Intermediate gear in the rear gearbox of a model car. It carries drive from the top shaft to the differential and keeps their shafts apart.

- Driving gear: 17 teeth, module 0.5, 20° pressure angle, 5 mm wide, 9.25 mm from this gear's axis
- Driven gear: 42 teeth, same width, 15.5 mm from the axis
- Turns on a fixed 2 mm pin, on two ball bearings 2 x 5 x 2 mm
- Case: 6 mm radius round the axis; 5.2 mm between the pin's bosses, whose ends are 3.2 mm in diameter
- Worst torque 0.1 N m on the driving gear; about 5,000 rpm at top speed
- Damp air up to 40 °C, some grit
- Should run quietly, with little or no grease
- 30,000 a year

The two centre distances fix 20 teeth. The rest is about fitting the bearings inside so small a gear.

The worst tooth force is 100 / 4.25 = 23.5 N. Over the full 5 mm width that bends a tooth with about 23.5 / (5 x 0.5 x 0.32) = 29 MPa, which plain nylon can bear for the short time of a hard landing. Nylon also runs quietly against its neighbours with little grease.

The bearings sit flush in seats at each face, with a 1 mm rib between them to stop their outer rings. That leaves 1.9 mm of nylon between seat and tooth root. Damp, warm nylon swells and loosens its grip, so the seats are 0.08 mm under the bearings' diameter, and a small lead-in starts each ring straight.

The gear is 5 mm wide in a 5.2 mm space, and the bosses can touch only the bearings' inner rings. The teeth are thinned for backlash. It is injection moulded and fed on one face, away from the teeth.

The model, in FreeCAD:

```python
"""Idler."""

import FreeCAD as App
import Part
from FreeCAD import Vector
from math import acos, cos, degrees, pi, radians, sin, tan

MR52 = (2, 5, 2)
LEAD_IN = 0.25
IDLER_GRIP = 0.08  # unfilled nylon swells by half of this in warm damp air
MODULE, BACKLASH, GEAR_W = 0.5, 0.1, 5
IDLER_Z = 20


def polar(r, angle, z=0):
    return Vector(r * cos(radians(angle)), r * sin(radians(angle)), z)


def teeth(z):
    """The outline of a 20 degree involute gear with a tooth on +x."""
    pitch = MODULE * z / 2
    base, root, tip = pitch * cos(radians(20)), pitch - 1.25 * MODULE, pitch + MODULE
    roll = lambda r: degrees(tan(acos(min(base / r, 1))) - acos(min(base / r, 1)))
    half = lambda r: degrees((pi * MODULE - BACKLASH) / 4 / pitch) + roll(pitch) - roll(r)
    flank = lambda k, s: [polar(r, 360 * k / z + s * half(r), -GEAR_W / 2) for r in (root, pitch - MODULE / 4, tip)]
    edges = []
    for k in range(z):
        up, down = flank(k, -1), flank(k, 1)[::-1]
        edges += [
            Part.Arc(*up).toShape(),
            Part.LineSegment(up[2], down[0]).toShape(),
            Part.Arc(*down).toShape(),
            Part.LineSegment(down[2], flank((k + 1) % z, -1)[0]).toShape(),
        ]
    return Part.Wire(edges)


_, d, width = MR52
seat = d - IDLER_GRIP

result = Part.Face(teeth(IDLER_Z)).extrude(Vector(0, 0, GEAR_W))
result = result.cut(Part.makeCylinder((d - 0.8) / 2, GEAR_W, Vector(0, 0, -GEAR_W / 2)))

lead = LEAD_IN + IDLER_GRIP / 2
for side in (1, -1):
    mouth, inward = Vector(0, 0, side * GEAR_W / 2), Vector(0, 0, -side)
    result = result.cut(Part.makeCylinder(seat / 2, width, mouth, inward))
    # lead-in at the mouth of each bearing seat
    result = result.cut(Part.makeCone(seat / 2 + lead, seat / 2, lead, mouth, inward))

Part.show(result)
```
